- Job: a post that holds two frame plates of a small racing aircraft apart.
- Datum: the post's axis, with z = 0 on the lower plate's upper face.
- The upper plate's underside is at z = 30. The camera's cheeks fill the same height, so all posts must match.
- An M3 screw enters 4.5 mm from each end.
- A cheek's flat face stands 2.86 mm from the axis of the two front posts.
- Load: at worst 31 N sideways at the top, if one post takes it all.
- Crashes are common, and the upper plate comes off for repairs.
- 6,000 a year.

The cheek leaves room for a radius of 2.86 mm at most. A 5 mm round post clears it by 0.36 mm and still has 1 mm of wall round an M3 thread.

I turn it from 6061-T6 bar, 30 mm long, and tap both ends. Aluminium threads stand repeated unscrewing better than plastic ones would. Each has full thread down to 6 mm for 4.5 mm of screw, which grips over 4.15 mm below the countersink, with a drilled run-out beyond it for the tap. The middle 12.5 mm stays solid.

Bending is worst at the lower end, through the thread: 31 × 30 = 930 N·mm on a 5 mm tube with a 3 mm bore (10.7 mm³) gives 87 MPa. The alloy yields at about 240.

Chamfers of 0.3 mm round the outer edges of the ends keep burrs there off the plates. At a sharp thread mouth a tap can raise a burr too, on the faces that set the height. Both mouths are countersunk at 90° to 3.2 mm across before tapping, 0.1 mm beyond the thread all round, so that the faces alone set the height.

CAD program (OpenSCAD, mm):

```openscad
// Standoff.

$fn = 96;

eps = 0.01;

standoff_d = 5;
standoff_h = 30;
standoff_thread = 6;
standoff_chamfer = 0.3;
mouth_d = 3.2;  // countersunk at 90 degrees before tapping, to keep the tap's burr off the end faces


// Downward from z = 0: the countersink, the thread, four pitches of core hole and the drill's point.
module tapped_hole(d, pitch, thread, mouth) {
    core = (d - pitch) / 2;
    deep = thread + 4 * pitch;
    rotate_extrude()
        polygon([
            [0, eps],
            [mouth / 2 + eps, eps],
            [d / 2, (d - mouth) / 2],
            [d / 2, -thread],
            [core, -thread],
            [core, -deep],
            [0, -deep - 0.6 * core]
        ]);
}

module post(d, h, c) {
    rotate_extrude()
        polygon([
            [0, 0],
            [d / 2 - c, 0],
            [d / 2, c],
            [d / 2, h - c],
            [d / 2 - c, h],
            [0, h]
        ]);
}


difference() {
    post(standoff_d, standoff_h, standoff_chamfer);
    translate([0, 0, standoff_h])
        tapped_hole(3, 0.5, standoff_thread, mouth_d);
    rotate([180, 0, 0])
        tapped_hole(3, 0.5, standoff_thread, mouth_d);
}
```
